When an autoclave's door stands open, its round pressure plate must stay on the 16 mm stud that carries it, and this part keeps the two together while letting the plate tilt slightly. The stud's flange, 29.6 mm across, lies in a 30.2 mm seat with its back 0.2 mm below the plate's outer face, which has three M5 threads at 26 mm radius; between that face and the door's liner there is a space 8 mm deep and 72 mm across. Under vacuum, room air pushes the plate away from the stud with 0.1 x π x 193² = 11.7 kN, but the plate's edge, 396 mm across, overlaps the laminate thermal break round the chamber's rim, whose hole is 392.4 mm. As drawn the two just touch; the stud's thread sets the gasket's squeeze, 1.2 mm as drawn, and so can move the plate off the break; 300 a year.

A flat ring over the stud's flange is the simplest way to hold the plate on. It is laser cut from 2 mm 304 sheet and tumbled. The 17 mm hole passes over the stud's thread and leaves 0.5 mm all round for tilting, yet the ring covers most of the flange. The outside is 66 mm, which leaves over 4 mm of metal outside the 5.5 mm screw holes and 3 mm of room round the ring.

It holds the open door's plate, but is safe from the vacuum load only while the plate lies against the thermal break. There the break takes the load on a band 1.8 mm wide, at 11,700 / (π x (198² - 196.2²)) = 5.2 MPa, which the laminate bears easily. But setting the gasket can leave the plate up to 1.2 mm off the break, and with only 0.2 mm of play the ring can then take the load first. From the flange's edge to the screw heads is 5.3 mm, so the stress is at least 6 x 11,700 x 5.3 / (93 x 2²) = 1,000 MPa, and the ring bends. Before it is made, a 1.5 mm spacer must be added under it, 66 mm outside, with the same screw holes and a 31 mm hole that clears the flange. The play is then 1.7 mm, so the break always takes the load, and spacer, ring and 2.8 mm screw heads fill 6.3 mm of the 8 mm space.

The model, in CadQuery:

```python
"""Retainer."""

import cadquery as cq

SHEET = 2
M5_CLEAR = 5.5

result = (
    cq.Workplane("XY")
    .circle(66 / 2)
    .circle(17 / 2)
    .extrude(-SHEET)
    .cut(
        cq.Workplane("XY")
        .polarArray(26, 30, 360, 3)
        .circle(M5_CLEAR / 2)
        .extrude(-SHEET)
    )
)
```
